In a therapy table, a cord pulley overhangs from a short shaft that turns in two 6900 ball bearings (10 x 22 x 6 mm). Both sit in one housing bore. Something has to hold their outer rings apart.

What it must suit, measured from the shoulder at the bottom of the bore:

- The bore is 21.99 mm in diameter.
- The first bearing fills 0 to 6 mm, the second 15 to 21 mm.
- The inner rings, up to 13.9 mm in diameter, turn with the 10 mm shaft and must not be touched.
- The cord loads the pulley with 53 N across the shaft. No clamping force acts along it.
- It must drop into the bore by hand between the two bearings.

The room is dry and indoors. Yearly need: 600.

Only the outer rings may be touched, so this is a thin ring that stays close to the housing's wall. The bearings leave 15 - 6 = 9 mm between them, and that is its length.

The outside is 21.8 mm, 0.19 mm under the bore, so it drops in without force. The 18 mm hole leaves 2 mm all round the turning inner rings, and a wall of 1.9 mm to bear on the outer ones. The outer edges have a 0.3 mm chamfer.

With no clamping force the ring carries almost nothing, so strength does not choose the material. Aluminium 6061 bar turns quickly. The ring is turned, drilled and faced to length; the length matters most, because it places the second bearing.

CAD program (build123d, mm):

```python
"""Pulley spacer. Stands between the outer rings; z = 0 is its lower end, 6 mm above the bore's shoulder"""

import math
from build123d import *

PULLEY_SPACER = 9


def outline(points, plane=Plane.XY):
    """A face through (x, y) or (x, y, r): r rounds that corner, and a negative r chamfers it."""
    spots, turns = [Vector(*p[:2]) for p in points], []
    for k, (p, here) in enumerate(zip(points, spots)):
        r = p[2] if len(p) > 2 else 0
        a, b = (spots[k - 1] - here).normalized(), (spots[(k + 1) % len(spots)] - here).normalized()
        half = math.radians(a.get_angle(b)) / 2
        back = r / math.tan(half) if r > 0 else -r
        turns.append((here + a * back, here + (a + b).normalized() * (r / math.sin(half) - r) if r > 0 else None, here + b * back))
    edges = []
    for (start, middle, end), (following, _, _) in zip(turns, turns[1:] + turns[:1]):
        if middle is not None:
            edges.append(Edge.make_three_point_arc(start, middle, end))
        elif (end - start).length > 1e-6:
            edges.append(Edge.make_line(start, end))
        if (following - end).length > 1e-6:
            edges.append(Edge.make_line(end, following))
    face = Face(Wire(edges))
    return plane * (face if face.normal_at().Z > 0 else -face)


def turn(*points):
    """Revolves an outline of (radius, z) about Z."""
    revolve(outline(points, Plane.XZ), Axis.Z)


def rod(d, length, edge=0.5, bore=0):
    turn((bore / 2, 0), (d / 2, 0, -edge), (d / 2, length, -edge), (bore / 2, length))


with BuildPart() as spacer:
    rod(21.8, PULLEY_SPACER, 0.3, 18)

result = spacer.part
```
